Each sprung drive wheel of a shop robot hangs on an arm that swings about a 12 mm pin, and this part carries the pin under a chassis rail. Take the rail's underside, straight above the pin, as datum. The pin lies 41.3 mm below it. The rail has M6 screws 16 mm either side of the arm's mid-plane and holes for 6 mm dowels in that plane, both at 7 mm from the pin away from the wheel and at 47 mm toward it. The arm is 18 mm thick. Its two flanged bushes measure 14 mm outside, with 11 mm barrels and 1 mm flanges. An M6 cross screw, 38.5 mm toward the wheel and 62.3 mm down, carries a spacer between the cheeks, 10 mm in diameter and 20.25 mm long, which stops the arm's droop. The tyre begins 85 mm from the pin, and nothing may hang more than 75 mm down. A kerb strike puts up to 1.2 kN on one bush. 300 a year; wet floors.

The two bush seats must share one axis, so I mill a solid fork from 6061 bar and ream both seats in line. A folded bracket would leave that alignment to its bends.

The gap is 20.3 mm: the arm's 18, two 1 mm flanges and 0.3 of end float. Each cheek is 12.35 mm thick, which holds the whole 11 mm barrel. At 1.2 kN the bush sees 1,200/(12 x 11) = 9 MPa.

A 20 mm web joins the cheeks under the rail. The M6 threads, 16 mm deep, stand over the cheeks, so their drilled holes don't break into the gap. The press-fit dowel holes are 10 mm deep and end inside the web. The dowels set the arm's direction, so the screws only clamp.

The block is 72 mm long and 69.3 mm high. That takes in the droop screw's 6.2 mm hole with about 4 mm of metal below it, and stays clear of tyre and floor. Tumbling rounds the edges that a hand meets under the robot.

The model, in FreeCAD:

```python
"""Pivot block, drawn where it sits in the robot: z = 0 is the floor, y = 0 lies under the wheel's axle, x = 0 is the arm's mid-plane.
The brief's datum, the rail's underside above the pin, is at (0, -160, 105.3); the wheel lies toward +y."""

import math
import FreeCAD as App
import Part
from FreeCAD import Vector

PAN_Z = 118
ARM_T = 18
ARM_NOSE = 13
PIVOT_Y = -160
PIVOT_Z = 64
DROOP = 4.3
BUSH_D = 14
BUSH_FLANGE = (20, 1)
END_FLOAT = 0.3
BLOCK_W, BLOCK_Y, BLOCK_WEB, BLOCK_SCREW_X, BLOCK_SCREW_Y = 45, (-176, -104), 20, 16, (-167, -113)
BLOCK_GAP, BLOCK_THREAD, BLOCK_DOWEL_DEPTH = ARM_T + 2 * BUSH_FLANGE[1] + END_FLOAT, 16, 10
BLOCK_Z, STOP_REACH, SNUG_HOLE = 36, 40, 6.2
DROOP_SPACER = (10, SNUG_HOLE, BLOCK_GAP - 0.05)        # on the cross screw: it keeps the screw from closing the fork, and the arm droops onto it; without it the arm lands on the bare screw, and the wheel sinks 20 instead of 12; with the screw out too, the wheel sinks under the rail and can be slid off
RAIL_T = 12.7
RAIL_Z = PAN_Z - RAIL_T
DOWEL_PRESS_D = 5.97
PITCH = {3: 0.5, 4: 0.7, 5: 0.8, 6: 1, 8: 1.25, 10: 1.5, 12: 1.75}
X = Vector(1, 0, 0)
Z = Vector(0, 0, 1)
BOTH = (-1, 1)


def tan(degrees):
    return math.tan(math.radians(degrees))


PIVOT = Vector(0, PIVOT_Y, PIVOT_Z)
DROOP_STOP = PIVOT + App.Rotation(X, -DROOP).multVec(Vector(0, STOP_REACH, -ARM_NOSE - DROOP_SPACER[0] / 2))
BLOCK_SCREWS = [Vector(sx * BLOCK_SCREW_X, y, RAIL_Z) for y in BLOCK_SCREW_Y for sx in BOTH]
BLOCK_DOWELS = [Vector(0, y, RAIL_Z) for y in BLOCK_SCREW_Y]


def block(x0, x1, y0, y1, z0, z1):
    return Part.makeBox(x1 - x0, y1 - y0, z1 - z0, Vector(x0, y0, z0))


def cross_hole(at, d):
    """A hole along X through both cheeks, from a little over each side."""
    return Part.makeCylinder(d / 2, BLOCK_W + 1, Vector(-BLOCK_W / 2 - 0.5, at.y, at.z), X)


def blind(seats, d, depth, core, deep):
    """Holes down from a little over each seat, with the drill's narrower hole and its point below."""
    drill = turned((0, 0.5), (d / 2, 0.5), (d / 2, -depth), (core, -depth), (core, -deep), (0, -deep - core / tan(59)))
    return [drill.translated(s) for s in seats]


def tapped(seats, d, depth):
    """Blind threads, with the tap drill's hole three pitches deeper."""
    return blind(seats, d, depth, (d - PITCH[d]) / 2, depth + 3 * PITCH[d])


def reamed(seats, d, depth):
    """Blind, with the drill's hole 2 deeper."""
    return blind(seats, d, depth, d / 2 - 0.1, depth + 2)


def turned(*profile):
    """The solid of a profile (radius, z) about Z."""
    points = [Vector(r, 0, z) for r, z in profile]
    return Part.Face(Part.makePolygon(points + points[:1])).revolve(Vector(0, 0, 0), Z, 360)


part = block(-BLOCK_W / 2, BLOCK_W / 2, *BLOCK_Y, BLOCK_Z, RAIL_Z)
part = part.cut(block(-BLOCK_GAP / 2, BLOCK_GAP / 2, *BLOCK_Y, BLOCK_Z, RAIL_Z - BLOCK_WEB))
part = part.cut([cross_hole(PIVOT, BUSH_D), cross_hole(DROOP_STOP, SNUG_HOLE)])
part = part.cut(tapped(BLOCK_SCREWS, 6, BLOCK_THREAD))
part = part.cut(reamed(BLOCK_DOWELS, DOWEL_PRESS_D, BLOCK_DOWEL_DEPTH))

result = part
Part.show(result)
```
